- Closes the open side of a reducer in a robot's wrist against coolant and dust, IP54.
- Datum: the outer face of the reducer's fixed flange, 156 across.
- Eight M6 screws on a 138 circle pass through this part and the flange into the housing behind. They are M6 x 25, grade 12.9, and also hold the flange against the joint's peak torque of 660 N m.
- Inside that circle the reducer's carrier, 100 across, turns at up to 225 degrees a second. It stands 1 mm proud of the datum.
- The part carries no load except its screws' clamping, but sits near the end of the arm, where weight costs payload.
- 25 a year.

The cap must touch only the fixed flange and stay clear of the carrier. I turn it from 6061-T6: a rim 150 across and 4 thick, and a raised middle with a round room of 102 x 8 inside. That leaves 1 mm round the carrier and 7 mm in front of it.

The rim shares the reducer's own eight screws, so the joint needs no extra threads. Their heads sit on washers on the flat rim, between the edge at 150 and the raised part, which starts at 120. From there the outside tapers to 108 at the front, and the end wall is 4 thick.

Bare heads are too small for this rim. Fully tightened, each screw pulls with about 17 kN, and a head 10 across on a 6.6 hole bears on 44 mm2: about 380 MPa, where 6061-T6 yields at about 275. The heads would sink in and the reducer's joint would slacken. So each screw gets a hardened steel washer, 12 across and 1.6 thick, which bears on 79 mm2 and brings this down to about 215 MPa. The washers just reach the rim's edge at 150, and the screws still go 10.4 into the housing.

A full round rim gives an unbroken face for liquid gasket. The whole shape is turned and then drilled, so 25 a year need no mould. Paint finishes it, but the face on the flange and the washers' seats are masked and stay bare, as paint there would creep and slacken the screws.

CAD program (FreeCAD, mm):

```python
"""J5 cap."""

import math

import FreeCAD as App
import Part
from FreeCAD import Vector


def ring(d, count, first=0):
    """Places on a bolt circle."""
    angles = [math.radians(first + 360 * k / count) for k in range(count)]
    return [(d / 2 * math.cos(a), d / 2 * math.sin(a)) for a in angles]


CLEAR = {3: 3.4, 4: 4.5, 5: 5.5, 6: 6.6, 8: 9, 10: 11, 12: 13.5, 16: 17.5, 20: 22}
RUN_GAP = 1  # between a turning part and the machined face beside it
J5_REDUCER_CARRIER = 100
J5_CASE_BOLTS = ring(138, 8, 22.5)
J5_CAP_BORE = J5_REDUCER_CARRIER + 2 * RUN_GAP
J5_CAP = [(J5_CAP_BORE, 0), (150, 0), (150, 4), (120, 4), (108, 12), (0, 12), (0, 8), (J5_CAP_BORE, 8)]


def spun(profile):
    """A solid of revolution from (diameter, place along the axis)."""
    points = [Vector(d / 2, 0, z) for d, z in profile]
    face = Part.Face(Part.makePolygon(points + points[:1]))
    return face.revolve(Vector(0, 0, 0), Vector(0, 0, 1), 360)


def make_j5_cap():
    cap = spun(J5_CAP)
    # each screw gets a hardened washer, 12 across and 1.6 thick, on a bare seat
    holes = [Part.makeCylinder(CLEAR[6] / 2, 6, Vector(x, y, -1)) for x, y in J5_CASE_BOLTS]
    return cap.cut(holes)


result = make_j5_cap()
Part.show(result)
```
